- Holds one upright edge of a sheet steel header panel, 2 mm thick and about 8 kg, in a frame of slotted profiles.
- The frame's opening is 355 mm high. The panel's front should be flush with the frame's.
- The upright profile has a groove that takes M6 sliding nuts, 20 mm behind the frame's front.
- The panel has M5 screws along each edge, 7.5 mm in from the profile, at −170, −75 and +46 mm from the middle of the opening.
- The same part serves the left and the right edge.
- Load: the panel's weight, and a push with the hand.
- 60 a year.

A thin sheet can't be screwed into a groove that runs behind its edge, so a bar bridges the two. It is aluminium flat of 15 × 30 mm, sawn to 354 mm, 1 mm less than the opening.

Two 6.6 mm holes through its 15 mm thickness, at ±120 mm, take the screws to the sliding nuts. They lie 18 mm behind the bar's front edge. With the groove 20 mm back, that edge sits 2 mm behind the frame's front, just the panel's thickness, and the panel comes out flush.

The panel's screws go into M5 threads, 10 mm deep, in the middle of that 15 mm edge. Their heights aren't symmetrical, and a bar turned over for the other side would miss them. So each height is tapped on both sides of the middle, six threads in all, of which three are used. The bar is powder coated like the panel.

The part in build123d (millimetres):

```python
"""Header batten, along z, with z = 0 in the middle of the opening. x = 0 lies on the profile, and y = 0 is the middle of its groove, 20 behind the frame's front; the panel is screwed to the -y face."""

from build123d import *

THIN = 2
CLEAR = {3: 3.4, 4: 4.5, 5: 5.5, 6: 6.6, 8: 9, 12: 13.5}  # ISO 273 clearance holes
PITCH = {3: 0.5, 4: 0.7, 5: 0.8, 6: 1, 8: 1.25, 12: 1.75, 16: 2}  # ISO 261 coarse threads
CELL = 40
BAR_H = 60
HEADER_ZS = (1855, 2270)
HEADER_H = HEADER_ZS[1] - HEADER_ZS[0] - BAR_H
BATTEN = (15, 30)
HEADER_SIDE_SCREWS = (-170, -75, 46)
BATTEN_SCREWS = (-120, 120)


def outline(points, plane=Plane.XY, radius=0):
    """A polygon on a plane, with its corners rounded to the radius."""
    turning = sum(a[0] * b[1] - a[1] * b[0] for a, b in zip(points, [*points[1:], points[0]]))
    with BuildSketch(plane) as sketch:
        Polygon(*(points if turning > 0 else points[::-1]), align=None)
        if radius:
            fillet(sketch.vertices(), radius)
    return sketch.sketch


def half_section(points):
    """The (radius, z) section of a piece that is revolved about z."""
    return outline(points, Plane.XZ)


def circles(spots, d, plane=Plane.XY):
    with BuildSketch(plane) as sketch:
        with Locations(*spots):
            Circle(d / 2)
    return sketch.sketch


def tap_hole(d, depth):
    """A blind thread below z = 0; its tap drill goes three pitches deeper."""
    r, deep = round(d - PITCH[d] + 0.01, 1) / 2, depth + 3 * PITCH[d]
    with BuildPart() as hole:
        revolve(half_section([(0, 0), (d / 2, 0), (d / 2, -depth), (r, -depth), (r, -deep), (0, -deep - 0.6 * r)]))
    return hole.part


def tapped(d, depth, *mouths):
    return [mouth * tap_hole(d, depth) for mouth in mouths]


length = HEADER_H - 1
panel_screws = [s * z for z in HEADER_SIDE_SCREWS for s in (1, -1)]

front = THIN - CELL / 2
with BuildPart() as bar:
    with Locations((0, front)):
        Box(*BATTEN, length, align=(Align.MIN, Align.MIN, Align.CENTER))
    extrude(circles([(0, z) for z in BATTEN_SCREWS], CLEAR[6], Plane.YZ), BATTEN[0], mode=Mode.SUBTRACT)
    add(tapped(5, 10, *(Plane((BATTEN[0] / 2, front, z), z_dir=(0, -1, 0)) for z in panel_screws)), mode=Mode.SUBTRACT)

result = bar.part
```
